Design the pad on which the tail of a 0.75 kg camera quadcopter lands. Datum: ground at z = 0, centre of the craft at x = y = 0, tail toward +y.

- The plate above has its underside at z = 4 and is 2.5 mm thick.
- Its rear edge runs through (0, 84), (7.2, 84), (9.6, 87), (13, 87) and (23, 81.2), and is mirrored in x. That edge needs protection too.
- Two 2.2 mm holes at (±7.8, 80.6) are free for fixing.
- Two M2 screw heads, 3.5 mm across and 1.3 mm high, hang under the plate at (±11.5, 84) and must stay tight on it.
- Load: a tail-first landing puts the whole 7.4 N here, with impact on top.
- Concrete, grass, damp.
- 3,000 a year.

A landing pad that meets concrete should give and not chip, so it is TPU. It fills the 4 mm between plate and ground, about 46 mm wide and 11.5 mm front to back.

The rear outline follows the plate's edge. A lip 0.8 mm thick rises the full 2.5 mm of the plate behind it, with 0.25 mm of play, so a knock on that edge meets the soft lip before the plate. The lip follows the edge all the way out to x = ±23: a pad 41 mm wide would leave 2.5 mm of it bare at each end.

Two M2 screws hold the pad. Their heads sit in pockets that leave a 2.2 mm floor to clamp, and a 1.3 mm head then stays 0.5 mm off the ground. The other two heads pass through full-depth pockets and bear on the plate itself, so those joints are not squeezed through rubber.

It is injection moulded, parted at the plate's face. The sides taper 3° toward the ground and the pockets widen downward, so both draw down. The lip forms in the other half, where upright faces would drag. Each has 1° of draft, which thins the lip from 0.8 mm at its root to 0.7 mm at its top and widens the play there to 0.3 mm.

CAD program (CadQuery, mm):

```python
"""Tail skid."""

import math

import cadquery as cq

FOOT_H = 4
PLATE_T = 2.5
END_POST_X = 11.5
END_POST_Y = 84
DAMPER_X, DAMPER_Y = 7.8, 80.6
END_EDGE = [(0, 84), (7.2, 84), (9.6, 87), (13, 87), (23, 81.2)]  # the +x half of the plate's rear edge
DRAFT = 1
SKID_FLOOR, HEAD_POCKET_D, SOFT_HOLE = 2.2, 4, 2.2
SKID_FRONT, SKID_HALF, SKID_LIP, SKID_PLAY = 76.5, 23, 0.9, 0.15  # as wide as the plate's rear edge


def both_sides(half):
    """A closed outline from its +x half."""
    return half + [(-x, y) for x, y in reversed(half)]


TAIL_POSTS = [(-END_POST_X, END_POST_Y), (END_POST_X, END_POST_Y)]
DAMPERS = [(-DAMPER_X, DAMPER_Y), (DAMPER_X, DAMPER_Y)]


def head_pockets(holding, passing, floor):
    """In a soft pad: pockets for the heads that hold it, and holes for those that pass through to the plate."""
    pocket = cq.Solid.makeCone(HEAD_POCKET_D / 2 + 0.1, HEAD_POCKET_D / 2, FOOT_H - floor)
    passage = cq.Solid.makeCone(HEAD_POCKET_D / 2 + 0.1, HEAD_POCKET_D / 2, FOOT_H)
    return (
        cq.Workplane("XY")
        .pushPoints(holding)
        .circle(SOFT_HOLE / 2)
        .extrude(FOOT_H)
        .union(cq.Workplane("XY").pushPoints(holding).eachpoint(lambda loc: pocket.moved(loc)))
        .union(cq.Workplane("XY").pushPoints(passing).eachpoint(lambda loc: passage.moved(loc)))
    )


def skid_edge(stand_off, half_width=SKID_HALF):
    """The +x half of the tail's edge, moved outward and cut off at the skid's width."""
    normals = []
    for (x0, y0), (x1, y1) in zip(END_EDGE, END_EDGE[1:]):
        length = math.hypot(x1 - x0, y1 - y0)
        normals.append(((y0 - y1) / length, (x1 - x0) / length))
    points = []
    for (x, y), (ax, ay), (bx, by) in zip(END_EDGE[1:], normals, normals[1:]):
        reach = stand_off / (1 + ax * bx + ay * by)
        points.append((x + reach * (ax + bx), y + reach * (ay + by)))
    (x, y), (nx, ny) = END_EDGE[-1], normals[-1]
    points.append((half_width, y + (stand_off - nx * (half_width - x)) / ny))
    return points


stand_off = SKID_PLAY + SKID_LIP
inset = FOOT_H * math.tan(math.radians(3 * DRAFT))
outline = skid_edge(stand_off)
foot = skid_edge(stand_off - inset, SKID_HALF - inset)

skid = (
    cq.Workplane("XY")
    .polyline(both_sides(foot + [(SKID_HALF - inset, SKID_FRONT + inset)]))
    .close()
    .workplane(offset=FOOT_H)
    .polyline(both_sides(outline + [(SKID_HALF, SKID_FRONT)]))
    .close()
    .loft(ruled=True)
)

# lip round the plate's edge, draws upward
lip = (
    cq.Workplane("XY", origin=(0, 0, FOOT_H))
    .polyline(both_sides(skid_edge(SKID_PLAY + 0.1) + outline[::-1]))
    .close()
    .extrude(PLATE_T, taper=DRAFT)
)

result = skid.union(lip).cut(head_pockets(DAMPERS, TAIL_POSTS, SKID_FLOOR))
```
